Under a buoy's plastic hull, this part takes the pull of a lifting eye on the deck above and spreads it over the hull's flat underside. Two upright M12 rods come down 65 mm either side of its middle, each with 8.5 kN when the buoy is lifted at sea, and end in nuts below it. A 32 mm guide tube stands on it round each rod. The hull's two halves meet on a line midway between the rods, with edges rounded to 14 mm, and each rod's hole flares to about 77 mm. A sponge pad lies in between. The flat reaches 80 mm inboard of the rods and 70 mm outboard. It stays under sea water. Make 40 a year.

Polyethylene creeps, so the plate must be wide; sea water calls for 316, and the welded guide tubes for its low-carbon grade, 316L. It is a laser-cut blank, 230 x 110 x 8 mm, tumbled, and pickled after welding.

At 110 mm wide it stays on the flat both inboard and outboard. Less the seam's rounding and the flared holes, about 12,500 mm² bear on the hull: 17 kN gives 1.4 MPa.

The length puts each rod in the middle of its half's bearing, which runs from 15 to 115 mm, so the plate bends only locally. The flared hole bears nothing, so half a rod's load acts at a lever of about 31 mm, which makes 132 N m. Across the 97 mm that are left beside a 13 mm hole, 8 mm thick, that is 127 MPa. Across its width the plate bends a little harder: half of both rods' load at a lever of about 35 mm makes 298 N m on the 204 mm that are left beside both holes, or 137 MPa. That is under two thirds of the 220 MPa at which 316L plate yields. The corners are rounded to 20 mm.

The plastic hull parts the plate from the buoy's other zinc. In standing sea water even 316L corrodes in the crevices under the pad and the nuts, which carry the lift. So the plate has an anode of its own: an M8 stud of 316L, 30 mm long, is welded under its middle for a steel-cored zinc disc of 70 x 15 mm, which is fitted unpainted after pickling and renewed before it is spent. The weld's collar takes up to 3 mm of the stud, the disc 15 mm and a lock nut 9.2 mm, which leaves two threads over. The disc lies 19 mm clear of the rods' nuts, so a socket still goes over them.

The part in FreeCAD (millimetres):

```python
"""Eye tie plate."""

import FreeCAD as App
import Part
from FreeCAD import Vector

CLEAR = {2: 2.4, 3: 3.4, 4: 4.5, 5: 5.5, 6: 6.6, 8: 9, 10: 11, 12: 13, 16: 18, 20: 22}
EYE_Y = 1040
TIE_PITCH = 65
EYE_TIES = [(TIE_PITCH, EYE_Y), (-TIE_PITCH, EYE_Y)]
TIE_PLATE_T = 8
EYE_TIE_PLATE = (230, 110)
ANODE_STUD = (8, 30)  # M8, and its length; welded under the plate's middle for a zinc disc


def pierce(plate, points, d):
    for x, y in points:
        plate = plate.cut(Part.makeCylinder(d / 2, thickness + 2, Vector(x, y, -1)))
    return plate


EYE_HOLES = [(x, 0) for x, _ in EYE_TIES]
size = EYE_TIE_PLATE
radius = 20
thickness = TIE_PLATE_T
points = EYE_HOLES
d = CLEAR[12]

plate = Part.makeBox(size[0], size[1], thickness, Vector(-size[0] / 2, -size[1] / 2, 0))
corners = [
    e
    for e in plate.Edges
    if e.BoundBox.ZLength > thickness / 2
]
plate = plate.makeFillet(radius, corners)
plate = pierce(plate, points, d)
stud = Part.makeCylinder(ANODE_STUD[0] / 2, ANODE_STUD[1], Vector(0, 0, -ANODE_STUD[1]))  # down from the underside

result = plate.fuse(stud).removeSplitter()
Part.show(result)
```
